- Holds a buffer off the end plate of a robot track, so that a runaway carriage is caught before it leaves its rails.
- Datum: bed's centreline, floor, and the end plate's inner face.
- End plate: 15 mm thick, with M8 screws at 242 and 274 mm from the centreline, 284 mm up.
- Buffer: 45 mm across, 70 mm long, M10 stud 15 mm long; its axis is 270 mm from the centreline and 290 mm up. It must bear fully on the block.
- The buffer's free end must stand at least 133 mm from the end plate.
- Blocks are needed on both sides of the centreline, at both ends.
- Room: a cover's side at 308 mm, and its lip 316 mm above the floor.
- Load: 175 J over a 49 mm stroke.
- 600 a year.

This is a spacer loaded in compression, so a plain piece of S235 flat bar does the job, sawn to 70 × 45 × 70 mm. The mean force is 175 J / 0.049 m = 3.6 kN, which is about 1 MPa over its section.

The length of 70 mm puts the buffer's free end 140 mm from the end plate, 7 mm more than needed. The height of 45 mm just backs the buffer and passes 3.5 mm under the cover's lip.

The buffer sits 12 mm outboard of the block's middle, so left and right would differ. With two M10 threads, 12 mm to either side, one block would serve both sides, but the buffer's face would lap 3.5 mm over the mouth of the thread that stays free. That would take about 23 of its 1590 mm², or 1.5%, and the mouth's edge could cut into the buffer. So I drill only one M10 thread, and give the back two pairs of M8 threads, 6 mm below and 6 mm above the middle. The block serves the other side when it is turned upside down, no open thread lies under the buffer, and the buffer bears fully. The M10 thread's mouth is deburred, so that the buffer seats flat.

Whichever way up the block stands, the lower pair of M8 threads is in line with the end plate's holes, and the upper pair stays free. All threads are blind, and drilled in a jig.

The part in build123d (millimetres):

```python
"""Stop block.

The origin is the middle of its back face, which lies on the end plate's inner face,
258 mm from the bed's centreline and 290 mm above the floor. y is up, and z points away from the end plate.
"""

import math
from collections import namedtuple
from build123d import *

X, Y, Z = Vector(1, 0, 0), Vector(0, 1, 0), Vector(0, 0, 1)
UP = (Align.CENTER, Align.CENTER, Align.MIN)
PITCH = {3: 0.5, 4: 0.7, 5: 0.8, 6: 1, 8: 1.25, 10: 1.5, 12: 1.75, 16: 2}
STOCK = 3  # the cutter of a Mark stands out so far over its plane
MARK_W, MARK_DEPTH = 8, 3  # width and depth of a Mark, which is a slot; this block has none
Holes = namedtuple("Holes", "plane points d depth pitch blind sink reamed run", defaults=(0, False, None, False, 0))
Bore = namedtuple("Bore", "plane d top floor lead", defaults=(0,))
Mark = namedtuple("Mark", "plane angle inner outer")


def facing(origin, way, along=None):
    return Plane(origin, x_dir=along or (Y if abs(way.X) > 0.5 else X), z_dir=way)


def ring(circle, count, start=0):
    return [(circle / 2 * math.cos(a), circle / 2 * math.sin(a)) for a in (math.radians(start + 360 * k / count) for k in range(count))]


def grid(xs, ys):
    return [(x, y) for x in xs for y in ys]


def both(size):
    return -size, size


def tapped(plane, points, d, depth, blind=True, pitch=None, sink=None):
    return Holes(plane, points, d, depth, pitch or PITCH[d], blind, sink)


def polar(radius, angle):
    return ring(2 * radius, 1, angle)[0]


def mark_ends(mark):
    return [mark.plane.from_local_coords(polar(r, mark.angle)) for r in (mark.inner, mark.outer)]


def cutters(feature):
    if isinstance(feature, Mark):
        start, end = mark_ends(feature)
        with BuildSketch(Plane((start + end) / 2, x_dir=end - start, z_dir=feature.plane.z_dir).offset(-MARK_DEPTH)) as slot:
            SlotCenterToCenter(feature.outer - feature.inner, MARK_W)
        yield Solid.extrude(slot.sketch.face(), feature.plane.z_dir * (MARK_DEPTH + STOCK))
        return
    if isinstance(feature, Bore):
        plane, r, lead = feature.plane, feature.d / 2, feature.lead
        yield Solid.make_cylinder(r, feature.top - feature.floor, plane.offset(feature.floor))
        if lead:
            yield Solid.make_cone(r - 1, r + lead, lead + 1, plane.offset(feature.top - lead - 1))
        return
    for point in feature.points:
        down = Plane(feature.plane.from_local_coords(point), x_dir=feature.plane.x_dir, z_dir=-feature.plane.z_dir)
        if feature.run:
            with BuildSketch(down) as slot:
                SlotCenterToCenter(feature.run, feature.d)
            yield Solid.extrude(slot.sketch.face(), down.z_dir * feature.depth)
        else:
            yield Solid.make_cylinder(feature.d / 2, feature.depth, down)
        if feature.blind:
            yield Solid.make_cylinder((feature.d - feature.pitch) / 2, feature.depth + 2.5 * feature.pitch, down)
        if feature.sink:
            yield Solid.make_cylinder(feature.sink[0] / 2, feature.sink[1], down)


def machine(*features):
    """Cuts holes, bores and slots into the part that is being built."""
    for feature in features:
        add(list(cutters(feature)), mode=Mode.SUBTRACT)


STOP_X, STOP_W, STOP_H, STOP_L, STOP_Z = 258, 70, 45, 70, 290
STOP_SCREWS, STOP_SCREW_Z = both(16), 284
BUFFER_THREAD = 10
BUFFER_STUD = 15
BUFFER_X = 270
STOP_BACK = tapped(facing((0, 0, 0), -Z), grid(STOP_SCREWS, both(STOP_Z - STOP_SCREW_Z)), 8, 13)  # two pairs: the block is turned upside down for the other side, and the lower pair takes the screws
STOP_FRONT = tapped(Plane.XY.offset(STOP_L), [(BUFFER_X - STOP_X, 0)], BUFFER_THREAD, BUFFER_STUD + 3)  # only one, so that no open thread lies under the buffer

with BuildPart() as part:
    Box(STOP_W, STOP_H, STOP_L, align=UP)
    machine(STOP_BACK, STOP_FRONT)

result = part.part
```
